When a drone's HDPE spray tank is set down with its pump removed, four feet must keep its outlet cap, which hangs 43 mm below the surface they join, off the ground. They are joined for good to flat areas of the tank's underside, with centres 170 mm apart across and 100 mm along, and may not pierce it; a full tank puts about 57 N on each, more when dropped. In flight each foot also carries one corner of the pump's bracket on a 2.9 mm tapping screw from below, in pesticide and wash water, and 20,000 are needed a year.

Since nothing may pierce the tank, the foot is welded on, and that settles the material: HDPE, the same as the tank. It is a cup with its open rim toward the tank, so the rim, 2.5 mm wide and about 42 x 36 mm overall, is the weld face.

At 44 mm high it would keep the outlet cap 1 mm off flat ground, but only before welding. The weld melts away 1 to 2 mm of foot and tank together, and the floor of a full tank bulges by another millimetre or more, so the cap would meet the ground. The foot is therefore 50 mm high, which leaves at least 5 mm after welding for the bulge and for uneven ground. Even then the tank should be set down on a firm surface. The corners are cut off by 10 mm, and the walls taper 1.5°, which lets a deep cup leave its core.

Inside the sole is a boss with a 2.4 mm pilot hole, 9 mm deep, for the bracket's screw. The hole is blind, so wash water doesn't enter the cup through it. The cup is injection moulded with the sprue in its sole.

CAD program (CadQuery, mm):

```python
"""Tank foot. The boss in its sole takes a screw of the pump's bracket.
z = 0 is the rim that is welded to the tank, and z points down from there to the sole."""

import math
import cadquery as cq

DRAFT = 0.6  # degrees, on the boss; the walls have 1.5
FOOT_H = 50  # 43 for the outlet cap, 2 for the weld, 5 for the bulge of a full tank and uneven ground
PUMP_PILOT, PUMP_BOSS = 2.4, 11  # for a 2.9 tapping screw

outline = [(-21, -8), (-11, -18), (11, -18), (21, -8), (21, 8), (11, 18), (-11, 18), (-21, 8)]

cavity = (
    cq.Workplane("XY")
    .polyline(outline).close()
    .offset2D(-2.5, "intersection")
    .extrude(FOOT_H - 2.5, taper=1.5)
)

boss_h = PUMP_BOSS - 1
boss = cq.Solid.makeCone(
    6.5 / 2,
    6.5 / 2 - boss_h * math.tan(math.radians(DRAFT)),
    boss_h,
    cq.Vector(0, 0, FOOT_H - 1),
    cq.Vector(0, 0, -1),
)

foot = (
    cq.Workplane("XY")
    .polyline(outline).close()
    .extrude(FOOT_H, taper=1.5)
    .cut(cavity)
    .union(cq.Workplane(obj=boss))
    .faces(">Z").workplane(origin=(0, 0, FOOT_H))
    .hole(PUMP_PILOT, PUMP_BOSS - 2)
)

result = foot
```
